Design the backbone of a suction pool cleaner, from its floor mouth to its hose swivel. The axis leans 45° and crosses the vertical foot axis 17 mm above the floor; u runs up it from there, w square to it, upward.

Around the foot turn a soft disc (bore 107.2 mm, hub from 20.2 to 24.5 mm above the floor) and a wear ring whose groove is 113.8 mm across, 13.95 to 16.15 mm up. Inside go a valve cassette, its head 55.1 mm across up to u = 56.4 and its body 49.4 mm up to u = 175, with a 50 x 3 mm O-ring at u = 51.3, two side catches at u = 27 and two keys, above and below, 3 mm wide and 54.6 mm across, up to u = 69.7; and a 32 mm tube ending at u = 417. A twist-on swivel band, bore 46.2 mm, seals on a 42 x 2 mm O-ring at u = 434.5; it locks by two side pockets, from u = 423.8 to 428.2, and two 3.2 mm detent slots, above and below. The shell starts 30.6 mm above the floor. Its screws, in 6 mm spigots between bosses 3 mm apart, cross at (u, w) = (45, 37.4), (98, 37.5), (245, 37.5), (362, 35.6) and (188, -60).

Lifting puts 65 N·m into it just above the foot. It works in chlorine and sun; 30,000 a year.

Pipe and foot are one ASA moulding, so the lifting moment crosses no joint between them. Above the foot the tube is 62.8 mm outside and 55.6 mm inside: 65 N·m over 9.4 cm³ is 7 MPa. Stress is higher where the wall thins to 2.6 mm, and above all where the slanted pipe meets the foot, so that corner needs a load test. Nine gussets support the toe.

Two flanges, 116 and 113 mm across, carry the disc and wear ring. The upper one tapers 3° from a 2 mm root. The grooves open toward the sides so that two mould halves can leave them.

Five webs, 3 mm thick, reach the shell screws. The middle two have round eyes; the others are slotted 0.7 mm for shrinkage. Inside, a cone leads the O-ring to its seat, funnels steer the valve, and two windows hold its catches. Three ribs centre the tube and stop its end, leaving water a way round it. Two bayonet lugs take the swivel band.

The part in build123d (millimetres):

```python
"""Outer pipe, drawn along its own axis: x is u and z is w, from where the two axes cross. Only foot() and mouth() are drawn upright, with z from the floor."""

import math
from bisect import bisect
from build123d import *

LEAN = 45
AXIS_Z = 17  # where the tube axis crosses the axis of the foot
COS, SIN = math.cos(math.radians(LEAN)), math.sin(math.radians(LEAN))
BODY = Plane(origin=(0, 0, AXIS_Z), x_dir=(-COS, 0, SIN), z_dir=(SIN, 0, COS))
DRAFT, PIN_DRAFT, RIB_DRAFT = (math.tan(math.radians(angle)) for angle in (1.5, 0.7, 0.55))
SHELL_Z = 30.6  # lower edge of the shell over the floor, just over the collar
BARREL = [(-45, 35, 6, 42, -33), (20, 37, 6, 45, -33.5), (70, 39, 6, 45.5, -35), (150, 42, 6, 45.5, -38.5), (220, 42.5, 7, 45.5, -37),
          (290, 41, 8, 45.5, -31.5), (340, 38.5, 7.5, 45, -32.5), (390, 35, 4, 40, -33), (440, 30.5, -0.5, 29.5, -30.5)]
HANDLE = [(45, -26, 12, -6, 0), (70, -36, 11, -6, 0), (99, -44, 10, -6, 0), (128, -52.5, 8, -9, -2), (156, -63, 6.5, -21, -9), (195, -82.5, 5, -47.5, -26),
          (236, -103.5, 5, -74.5, -57.5), (262, -114.5, 5, -90.5, -82), (286, -121.5, 5, -103.5, -97.5), (310, -124.5, 5, -108, -102.5), (332, -121.5, 5, -101.5, -96.5), (348, -114.5, 5, -90, -85),
          (361, -105.5, 5.5, -75.5, -68.5), (373, -95, 6.5, -57, -48), (381, -86.5, 7, -37, -25), (388, -78.5, 8.5, -19, -10), (400, -65, 10.5, -8, -1), (416, -47, 14, -5, 1), (431, -28.5, 17, -3, 2)]
LEDGE = [(-28, 50.5, 36.5, 0, 21), (-8, 51, 30, 0, 21), (24, 49.5, 19, 0, 21), (51, 47, 7.5, 0, 21), (64, 45.5, 1.5, 0, 21), (85, 42.5, -8.5, 5, 20), (105, 39, -19, 8, 17),
         (132, 34.5, -34, 8, 13), (152, 30.5, -45.5, 6, 10), (158, 27.5, -48.5, 4, 9), (163, 20, -51.5, 2, 9)]
CRADLES = [98, 245, 362]
DECK_SCREWS, DECK_DROP = [45, *CRADLES], 8  # u of the screws along the top of the shell, and their depth under its deck
GRIP_SCREWS = [(188, -60), (311, -112.5), (386, -58)]  # (u, w) of the plugged screws in the right side
LUG_T, LUG_HALF, LUG_FLANGE = 3, 9, (2, 9)  # lugs of the pipe, clamped between the bosses: thickness, half length, and thickness and reach of their flanges
DECK_EYE_R, GRIP_EYE_R = 4.8, 8
ROUND_EYES, EYE_SLOT = (GRIP_SCREWS[0][0], CRADLES[1]), 0.7  # u of the two middle lugs, which locate the shell; the other eyes are this much longer, for the scatter of shrinkage
SPIGOT_D = 6
DOME = [(-50, 37, 33, 49.5), (-10, 38.3, 31, 59), (20, 38.7, 29.5, 64.3), (60, 39, 29.5, 68.5), (111, 38.9, 31.5, 70), (152, 37.7, 34.5, 70), (210, 36.3, 36, 67.5),
        (267, 35.4, 35, 63.5), (326, 32.5, 35.5, 57.5), (364, 30.5, 34.5, 53), (404, 26.5, 32, 46.5), (446, 21.9, 27.5, 38.8)]
MOUTH_R, GROOVE_R, COLLAR_R = 50.6, 53, 65
SOLE_FLANGE, DISC_FLANGE = (56.5, 14, 16), (58, 18.1, 20.1)  # radius, from z, to z
FLANGE_TAPER = math.tan(math.radians(3))  # the flange under the disc is drafted toward its rim, so that its root is as thick all round
COLLAR_Z, COLLAR_TOP, CEILING_Z, FOOT_TOP = 25.2, 27.9, 26.8, SHELL_Z - 0.4
MOUTH_FLAT = 48.6  # a flat on each side, where the two cores of the mouth meet
GUSSETS, GUSSET_PITCH, GUSSET_T, GUSSET_W = 9, 8, 2.4, 12  # ribs under the toe lead the pipe's load to the wall; they start at this w, clear of the fingers that pull the valve out
SOCKET_R, SEAT_R, STOP_U, SOCKET_U = 31.4, 27.8, 56.7, 72  # its lower end takes the head of the cassette
ENTRY_R, LEAD_IN = 28.5, (47.8, 49.6)  # the O-ring passes the slanted mouth and the windows unsqueezed, and meets a cone between these u
WINDOW_U, WINDOW_L, WINDOW_W = 27, 6, 17  # for the side catches of the valve
PIPE_BORE = [(STOP_U, 26.55), (181, 25.3), (202, 19.9), (420, 17.6)]  # (u, radius)
PIPE_WALL, HEAD_R, HEAD_BORE_R, PIPE_TOP = 2.6, 22.9, 19.5, 438.8
BAYONET_U = 424
BAYONET_L = 4
BAYONET_W = 10
BAYONET_R = HEAD_R + 2.3
DETENT_U = 408
DETENT_L = 2.5
DETENT_W = 3
DETENT_R = HEAD_R + 1.4
NECK_RING_U = 434.5
NECK_GLAND_W = 2.7
NECK_GLAND_DEPTH = 1.7
TUBE_D, TUBE_WALL, TUBE_U, TUBE_L, TUBE_PLAY = 32, 2, 162, 255, 0.4  # the internal tube is trapped between the valve and three stops in the pipe
KEY_W, KEY_L, KEY_R, FUNNEL_W, FUNNEL_L = 3, 13, 27.3, 17, 8  # a funnel steers each key of the cassette, and with it the catches to their windows
SWIVEL_PLAY = 0.2


def curve(rows):
    """The sizes at any station, on smooth curves that pass through the rows and never overshoot them."""
    steps = [b[0] - a[0] for a, b in zip(rows, rows[1:])]
    rates = [[(q - p) / h for p, q in zip(a[1:], b[1:])] for a, b, h in zip(rows, rows[1:], steps)]
    slopes = [rates[0], *([2 * p * q / (p + q) if p * q > 0 else 0 for p, q in zip(a, b)] for a, b in zip(rates, rates[1:])), rates[-1]]

    def at(u):
        k = min(max(bisect([r[0] for r in rows], u) - 1, 0), len(steps) - 1)
        t, h = (u - rows[k][0]) / steps[k], steps[k]
        return [(1 + 2 * t) * (1 - t) ** 2 * a + t * (1 - t) ** 2 * h * p + t * t * (3 - 2 * t) * b + t * t * (t - 1) * h * q
                for a, b, p, q in zip(rows[k][1:], rows[k + 1][1:], slopes[k], slopes[k + 1])]

    return at


barrel_at, handle_at, ledge_at, dome_at = map(curve, (BARREL, HANDLE, LEDGE, DOME))


def both_sides(run, y=0):
    """A run and its mirror image about y, as one."""
    return [(y + a, w) for a, w in run] + [(y - a, w) for a, w in run[::-1] if a]


def turned(profile, axis=Axis.X):
    """A solid of revolution from its outline: (u, radius) about Axis.X, (radius, z) about Axis.Z."""
    return Solid.revolve(Face(Wire.make_polygon([(a, 0, b) for a, b in profile])), 360, axis)


def bar(corners, y0, y1, draft=PIN_DRAFT):
    """A drafted rib or window along y, with these corners (u, w) at y0."""
    u, w, grow = *(sum(c) / len(corners) for c in zip(*corners)), draft * (y1 - y0)
    far = [(a + math.copysign(grow, a - u), y1, b + math.copysign(grow, b - w)) for a, b in corners]
    return Solid.make_loft([Wire.make_polygon([(a, y0, b) for a, b in corners]), Wire.make_polygon(far)], True)


def oblong(u, length, low, high):
    return [(u - length / 2, low), (u + length / 2, low), (u + length / 2, high), (u - length / 2, high)]


def below(z):
    """Everything under that height over the floor, in BODY."""
    return BODY.location.inverse() * Solid.make_box(400, 400, 150, Plane((-200, -200, z - 150)))


def paired(solids):
    return [s for solid in solids for s in (solid, solid.mirror(Plane.XZ))]


def pipe_radius(u):
    (u0, r0), (u1, r1) = next(pair for pair in zip(PIPE_BORE, PIPE_BORE[1:]) if u <= pair[1][0])
    return r0 + (r1 - r0) * (u - u0) / (u1 - u0) + PIPE_WALL


SCREWS = [(u, barrel_at(u)[2] - DECK_DROP) for u in DECK_SCREWS] + GRIP_SCREWS
LUGS = SCREWS[:len(DECK_SCREWS) + 1]


def mouth():
    """The room under the ceiling of the foot, carried on down, less its gussets."""
    sole, top = SOLE_FLANGE[1] + 0.4, CEILING_Z + 1
    gusset = Solid.make_loft([Wire.make_polygon([(x, y, z) for x, y in oblong(GUSSET_W / SIN + AXIS_Z - z + MOUTH_R / 2, MOUTH_R, -t / 2, t / 2)]) for z, t in ((sole, GUSSET_T - 0.6), (top, GUSSET_T))], True)
    with BuildPart() as part:
        with BuildSketch(Plane.XZ):
            Polygon((0, 0), (MOUTH_R + 6 * PIN_DRAFT, 0), (MOUTH_R - 0.25, CEILING_Z - 1.2), (MOUTH_R - 1.5, CEILING_Z), (0, CEILING_Z), align=None)
        revolve(axis=Axis.Z)
        with BuildSketch(Plane.YZ):
            Polygon(*both_sides([(MOUTH_FLAT + (sole - z) * DRAFT, z) for z in (-1, top)]), align=None)
        extrude(amount=COLLAR_R, both=True, mode=Mode.INTERSECT)
        with GridLocations(0, GUSSET_PITCH, 1, GUSSETS):
            add(gusset, mode=Mode.SUBTRACT)
    return part.part


def foot():
    """The outside of the foot: collar, and the flanges for disc and wear ring."""
    (sole_r, sole, sole_top), (disc_r, disc_low, disc_top) = SOLE_FLANGE, DISC_FLANGE
    steps, taper = [(0, sole), (sole_r, sole), (sole_r, sole_top + 1), (COLLAR_R, sole_top + 1)], (disc_r - GROOVE_R) * FLANGE_TAPER
    collar = [(COLLAR_R, COLLAR_TOP), (COLLAR_R - 1.2, COLLAR_TOP + 0.8), (GROOVE_R - 3, FOOT_TOP + 0.5), (0, FOOT_TOP + 0.5)]
    with BuildPart() as grooves:  # they open toward each side, for draft
        with BuildSketch(Plane.YZ):
            Polygon(*both_sides([(0, sole_top), (70, sole_top - 70 * RIB_DRAFT), (70, COLLAR_Z + 70 * RIB_DRAFT), (0, COLLAR_Z)]), align=None)
        extrude(amount=70, both=True)
        with BuildSketch(Plane.XZ):
            Polygon((0, 0), (GROOVE_R, 0), (GROOVE_R, disc_low), (disc_r, disc_low + taper), (disc_r, disc_top - taper), (GROOVE_R, disc_top), (GROOVE_R, FOOT_TOP), (0, FOOT_TOP), align=None)
        revolve(axis=Axis.Z, mode=Mode.SUBTRACT)
    with BuildPart() as part:
        with BuildSketch(Plane.XZ):
            Polygon(*steps, *collar, align=None)
        revolve(axis=Axis.Z)
        add(grooves.part, mode=Mode.SUBTRACT)
        with BuildSketch(Plane.YZ):  # its top falls toward each side, for draft
            Polygon(*both_sides([(70, 0), (70, FOOT_TOP - 70 * RIB_DRAFT), (0, FOOT_TOP)]), align=None)
        extrude(amount=70, both=True, mode=Mode.INTERSECT)
    return part.part


def lug(u, w):
    """A web from the pipe out to the screw at (u, w), with an eye for the spigot of its boss and a flange on each edge."""
    (thick, reach), way, eye = LUG_FLANGE, math.copysign(1, w), DECK_EYE_R if w > 0 else GRIP_EYE_R
    root = TUBE_D / 2 * way
    with BuildPart() as part:
        with BuildSketch(Plane.XZ):
            with Locations((u, (root + w) / 2)):
                Rectangle(2 * LUG_HALF, abs(w - root))
            with Locations((u, w)):
                for d, mode in ((2 * eye, Mode.ADD), (SPIGOT_D + 0.3, Mode.SUBTRACT)):
                    if u in ROUND_EYES:
                        Circle(d / 2, mode=mode)
                    else:
                        SlotCenterToCenter(EYE_SLOT, d, mode=mode)
        extrude(amount=LUG_T / 2, both=True)
        for edge in (u - LUG_HALF + thick / 2 + 0.3, u + LUG_HALF - thick / 2 - 0.3):
            base = math.sqrt(pipe_radius(edge) ** 2 - reach ** 2) * way - way
            add(paired([Solid.make_loft([Wire.make_polygon([(a, y, b) for a, b in oblong(edge, t, root, top)])
                                         for y, t, top in ((LUG_T / 4, thick, w - way), (reach, thick - 2 * reach * PIN_DRAFT, base))], True)]))
    return part.part


def keyways():
    """A slot for each key of the cassette, which opens as a funnel toward the foot."""
    sections = ((STOP_U - 1, FUNNEL_W), (STOP_U + FUNNEL_L, KEY_W + 0.6), (STOP_U + KEY_L + 0.5, KEY_W + 0.4))
    slot = Solid.make_loft([Wire.make_polygon([(u, y, w) for y, w in oblong(0, width, -SOCKET_R, SOCKET_R)]) for u, width in sections], True)
    return slot & turned([(STOP_U - 2, 0), (STOP_U - 2, KEY_R + 0.4), (SOCKET_U, KEY_R + 0.2), (SOCKET_U, 0)]).rotate(Axis.X, 90)


def pipe_guides():
    """Three ribs that centre the internal tube and leave the gap round it open; each ends in a stop over the tube's end."""
    end, stop, r = PIPE_BORE[-1][0], TUBE_U + TUBE_L + TUBE_PLAY, TUBE_D / 2 + 0.2
    ramp = [(end - 45, 18.4, 0.6), (end - 25, r + 0.25, 0.8), (stop, r, 1.05)]
    step = [(stop, r - TUBE_WALL + 0.2, 1.05), (end, r - TUBE_WALL + 0.2, 1.05)]
    ribs = [Solid.make_loft([Wire.make_polygon([(u, y, w) for y, w in oblong(0, 2 * half, low, 18.9)]) for u, low, half in sections], True) for sections in (ramp, step)]
    return [rib.rotate(Axis.X, 120 * k) for rib in ribs for k in range(3)]


def pipe_inside():
    """The bore of the outer pipe, on through the foot, with the seat of the O-ring, the stop and keyways of the cassette and the guides of the tube."""
    seat = [(-90, 0), (-90, ENTRY_R + 1.35), (LEAD_IN[0], ENTRY_R), (LEAD_IN[1], SEAT_R + 0.03), (STOP_U, SEAT_R - 0.06)]
    head = [(PIPE_BORE[-1][0] + 3, HEAD_BORE_R - 0.1), (PIPE_TOP + 1, HEAD_BORE_R + 0.1), (PIPE_TOP + 1, 0)]
    with BuildPart() as part:
        with BuildSketch(Plane.XY):
            Polygon(*[*seat, *PIPE_BORE, *head][::-1], align=None)
        revolve(axis=Axis.X)
        add(keyways())
        add(pipe_guides(), mode=Mode.SUBTRACT)
    return part.part


def pipe_outside():
    neck, root, half = PIPE_BORE[-1][0], HEAD_R + SWIVEL_PLAY - NECK_GLAND_DEPTH, NECK_GLAND_W / 2
    outside = [(-40, 0), (-40, SOCKET_R), (STOP_U - 4, SOCKET_R), (SOCKET_U, KEY_R + PIPE_WALL), *((u, pipe_radius(u)) for u in (SOCKET_U + 4, PIPE_BORE[1][0], PIPE_BORE[2][0], neck - 3))]
    gland = [(NECK_RING_U - half - 0.1, HEAD_R), (NECK_RING_U - half, root), (NECK_RING_U + half, root), (NECK_RING_U + half + 0.1, HEAD_R)]
    head = [(neck + 3, HEAD_R), *gland, (PIPE_TOP - 1, HEAD_R), (PIPE_TOP, HEAD_R - 0.5), (PIPE_TOP, 0)]
    bayonet = bar(oblong(BAYONET_U + BAYONET_L / 2, BAYONET_L, -BAYONET_W / 2, BAYONET_W / 2), HEAD_R - 2, BAYONET_R + 1, -PIN_DRAFT) & turned([(neck, 0), (neck, BAYONET_R), (PIPE_TOP, BAYONET_R), (PIPE_TOP, 0)])
    detent = [(DETENT_W / 2 + 0.7, pipe_radius(DETENT_U) - 1), (DETENT_W / 2, DETENT_R - 0.8), (DETENT_W / 2 - 0.8, DETENT_R)]
    with BuildPart() as part:
        with BuildSketch(Plane.XY):
            Polygon(*[*outside, *head][::-1], align=None)
        revolve(axis=Axis.X)
        add(below(CEILING_Z + 1), mode=Mode.SUBTRACT)
        add(BODY.location.inverse() * foot())
        add([*paired([bayonet]), *(lug(*at) for at in LUGS)])
        with BuildSketch(Plane.YZ.offset(DETENT_U)):
            Polygon(*both_sides(detent), align=None)
            mirror(about=Plane.XZ)
        extrude(amount=DETENT_L)
        with BuildSketch(Plane.XZ.offset(ENTRY_R - 3), mode=Mode.PRIVATE) as window:
            with Locations((WINDOW_U + WINDOW_L / 2, 0)):
                SlotOverall(WINDOW_W, WINDOW_L, rotation=90)
        add(paired([extrude(window.sketch, 6.5, taper=-0.7, mode=Mode.PRIVATE)]), mode=Mode.SUBTRACT)
    return part.part


with BuildPart() as part:
    add(pipe_outside())
    add(BODY.location.inverse() * mouth(), mode=Mode.SUBTRACT)
    add(pipe_inside(), mode=Mode.SUBTRACT)

result = part.part
```
